Needed: the rigid part of a push-on wheel for a small robot car, 40,000 a year. Datum: the tyre's mid-plane on the wheel axis, outward positive.

The hollow rubber tyre is 65 mm across and 26 mm wide. Its two beads have a 47.8 mm bore, span 22 mm in all, and must neither slip off sideways nor turn. The drive shaft comes from the inside: 5.4 mm across, 3.7 over the flats, tip at -9.9 mm, flats on the last 8.4 mm. Over that length it tapers by 0.6° a side, to 5.22 mm across and 3.52 over the flats at the tip. The gearbox's collar ends at -18.5 mm. Two screw heads beside it reach out to -13.6 mm, between 19 and 26 mm from the axis.

The wheel carries 4.25 N and 0.078 N·m at stall. It is pressed on and pulled off by hand, many times over its life.

The screw heads stop at -13.6 mm, so the rim ends at -12.5 mm, 1.1 mm clear of them. The shaft's flats lie deeper, so only a slim 9 mm boss reaches in, to -17.9 mm, 0.6 mm short of the collar.

The boss takes 8 mm of shaft in a flatted socket. Two ribs on each flat crush slightly and hold the wheel without a screw; how many refits they stand is to be tested. At stall the flats carry about 78/2.6 = 30 N on each side, spread over that 8 mm.

The tyre sits on a 49.5 mm barrel, so its 47.8 mm beads stretch by 3.6% and grip. Lips of 52 mm diameter, 22 mm apart, stop it from walking off.

I mould it in ABS. The seat between the lips is an undercut, so two slides form it. Five spokes, 3.5 mm thick, join boss and rim, and ribs 1.3 mm thick behind them stiffen the boss without thick sections.

CAD program (FreeCAD, mm):

```python
"""Wheel hub."""

from math import atan2, cos, pi, radians, sin, tan
import FreeCAD as App
import Part
from FreeCAD import Vector

draft_angle, fine_draft = 1, 0.6
lead_in = 0.3
crush, crush_rib_r, crush_rib_pitch = 0.2, 0.25, 2.4  # ribs in the socket that grip the shaft's flats
play = 0.2
track = 132
rim_d, rim_w = 52, 25
lip_t, barrel_d, barrel_wall = 1.5, 49.5, 1.5
spokes, spoke_root_w, spoke_tip_w, spoke_crotch_r, spoke_slope = 5, 10.5, 6, 3, 12
spoke_z, spoke_t = 7.5, 3.5
ledge_w, ledge_h = 1, 2
dish_d, dish_depth, hub_cap_h = 15, 3.5, 3
hub_boss_d, hub_socket_depth, hub_core_d = 9, 8, 3.3
hub_rib_t, hub_rib_h = 1.3, 9
sheet_t = 3
body_w = 100
case_w = 18.8
case_y = body_w / 2 - sheet_t - case_w / 2
shaft_d, shaft_flats, shaft_l, flat_l = 5.4, 3.7, 37, 8.4

origin, z_axis = Vector(0, 0, 0), Vector(0, 0, 1)


def polar(radius, angle):
    return radius * cos(radians(angle)), radius * sin(radians(angle))


def flatted(diameter, flats, z, height, taper):
    """A tapered round with two flats: the shape of the shaft's end and of its socket."""
    inset = height * tan(radians(taper))
    # the cone's seam is turned to where the flats cut it away
    cone = Part.makeCone(diameter / 2, diameter / 2 - inset, height, Vector(0, 0, z)).rotated(origin, z_axis, 90)
    section = [Vector(-diameter, -flats / 2, z), Vector(-diameter, flats / 2, z),
               Vector(-diameter, flats / 2 - inset, z + height), Vector(-diameter, inset - flats / 2, z + height)]
    slab = Part.Face(Part.makePolygon(section + section[:1])).extrude(Vector(2 * diameter, 0, 0))
    return cone.common(slab)


def turned(*points):
    """A round piece from its half section (radius, z)."""
    section = [Vector(r, 0, z) for r, z in points]
    return Part.Face(Part.makePolygon(section + section[:1])).revolve(origin, z_axis, 360)


def crush_rib(mouth_z, depth, draft):
    """A round rib along z with a pointed nose."""
    return turned((0, mouth_z + lead_in), (crush_rib_r, mouth_z + 3 * lead_in), (crush_rib_r + depth * tan(radians(draft)), mouth_z + depth),
                  (0, mouth_z + depth))


def shaft_socket(z, mouth_z, depth):
    """The socket that takes the shaft's tapered end, from mouth_z outward: a slip fit, with two crush ribs on each flat.

    z is the mouth's place along the shaft, measured from the shaft's middle.
    """
    less = 2 * (z - shaft_l / 2 + flat_l) * tan(radians(fine_draft))
    across, flats = shaft_d - less + play / 2, shaft_flats - less + play / 2
    socket = flatted(across, flats, mouth_z, depth, fine_draft)
    socket = socket.fuse(flatted(across + 2 * lead_in, flats + 2 * lead_in, mouth_z, 2 * lead_in, 45)).removeSplitter()
    x, y = crush_rib_pitch / 2, (shaft_flats - less - crush + 2 * crush_rib_r) / 2
    for place in (Vector(-x, -y, 0), Vector(-x, y, 0), Vector(x, -y, 0), Vector(x, y, 0)):
        socket = socket.cut(crush_rib(mouth_z, depth, fine_draft).translated(place))
    return socket


def spoke_star(height):
    """The five spokes in section, at a height above their backs."""
    inset = height * tan(radians(spoke_slope))
    root_r, tip_y = (spoke_root_w / 2 - inset) / sin(pi / spokes), spoke_tip_w / 2 - inset
    root_x, root_y = polar(root_r, -180 / spokes)
    crotch_r = spoke_crotch_r + inset
    flank = atan2(-tip_y - root_y, rim_d / 2 - root_x)
    half = flank + pi / spokes  # between a flank and the crotch's middle line
    x = root_x + crotch_r / tan(half) * cos(flank)
    y = root_y + crotch_r / tan(half) * sin(flank)
    crotch = polar(root_r + crotch_r / sin(half) - crotch_r, 180 / spokes)
    step = radians(360 / spokes)
    following = (x * cos(step) - y * sin(step), x * sin(step) + y * cos(step))
    edges = []
    for k in range(spokes):
        turn = App.Rotation(z_axis, k * 360 / spokes)
        a, b, c, d, e, f = [turn.multVec(Vector(px, py, spoke_z + height)) for px, py in
                            ((x, y), (rim_d / 2, -tip_y), (rim_d / 2, tip_y), (x, -y), crotch, following)]
        edges += [Part.LineSegment(a, b).toShape(), Part.LineSegment(b, c).toShape(),
                  Part.LineSegment(c, d).toShape(), Part.Arc(d, e, f).toShape()]
    return Part.Wire(edges)


edge_z, seat_z, seat_r, bore_r = rim_w / 2, rim_w / 2 - lip_t, barrel_d / 2, barrel_d / 2 - barrel_wall
stop_z = case_y + shaft_l / 2 - track / 2
mouth_z, dish_z, slope = stop_z - hub_socket_depth, spoke_z + spoke_t - dish_depth, tan(radians(draft_angle))
boss_r = hub_boss_d / 2

sections = []
for depth in (0, hub_rib_h):
    inset = depth * slope
    x0, x1, y, z = inset, bore_r + barrel_wall / 2 - inset, hub_rib_t / 2 - inset, spoke_z - depth
    sections.append(Part.makePolygon([Vector(x0, -y, z), Vector(x1, -y, z), Vector(x1, y, z), Vector(x0, y, z), Vector(x0, -y, z)]))
rib = Part.makeLoft(sections, True, True)
# turned half round, to keep the seam off the rib
rib = rib.cut(turned((boss_r, spoke_z - hub_rib_h), (seat_r, spoke_z - hub_rib_h), (seat_r, spoke_z - 1)).rotated(origin, z_axis, 180))

hub = Part.makeLoft([spoke_star(0), spoke_star(spoke_t)], True, True)
hub = hub.makeFillet(0.6, [e for e in hub.Edges if e.CenterOfMass.z > spoke_z + spoke_t - 0.01])
hub = hub.common(Part.makeCylinder(bore_r + barrel_wall / 2, 2 * rim_w, Vector(0, 0, -rim_w)))
hub = hub.fuse(turned(
    (bore_r, spoke_z), (bore_r - ledge_w, spoke_z), (bore_r - ledge_w + 0.1, spoke_z + ledge_h), (bore_r, spoke_z + ledge_h),
    (bore_r + 0.1, edge_z - 0.6), (bore_r + 0.7, edge_z), (rim_d / 2 - 0.4, edge_z), (rim_d / 2, edge_z - 0.4),
    (rim_d / 2, seat_z + 0.1), (seat_r, seat_z), (seat_r, -seat_z), (rim_d / 2, -seat_z - 0.1), (rim_d / 2, 0.4 - edge_z),
    (rim_d / 2 - 0.4, -edge_z), (bore_r + (spoke_z + edge_z) * slope, -edge_z))).removeSplitter()
hub = hub.fuse(turned(
    (0, mouth_z), (boss_r - lead_in, mouth_z), (boss_r, mouth_z + lead_in), (boss_r + (dish_z - 2 - mouth_z) * slope, dish_z - 2),
    (dish_d / 2 + 0.4, dish_z - 2), (dish_d / 2 + 1, spoke_z), (0, spoke_z))).removeSplitter()
hub = hub.multiFuse([rib.rotated(origin, z_axis, k * 360 / spokes) for k in range(spokes)]).removeSplitter()
cap_z = dish_z + hub_cap_h
hub = hub.cut(turned(
    (0, cap_z), (boss_r - 0.8, cap_z), (boss_r - 0.2, cap_z - 0.6), (boss_r, dish_z - 0.2), (dish_d / 2 - 0.8, dish_z - 0.2),
    (dish_d / 2, edge_z - 1), (0, edge_z - 1)))
hub = hub.cut(shaft_socket(shaft_l / 2 - hub_socket_depth, mouth_z, hub_socket_depth))
core_h = cap_z - 2 - stop_z
hub = hub.cut(Part.makeCone(hub_core_d / 2, hub_core_d / 2 - core_h * slope, core_h, Vector(0, 0, stop_z)))

result = hub.removeSplitter()
Part.show(result)
```
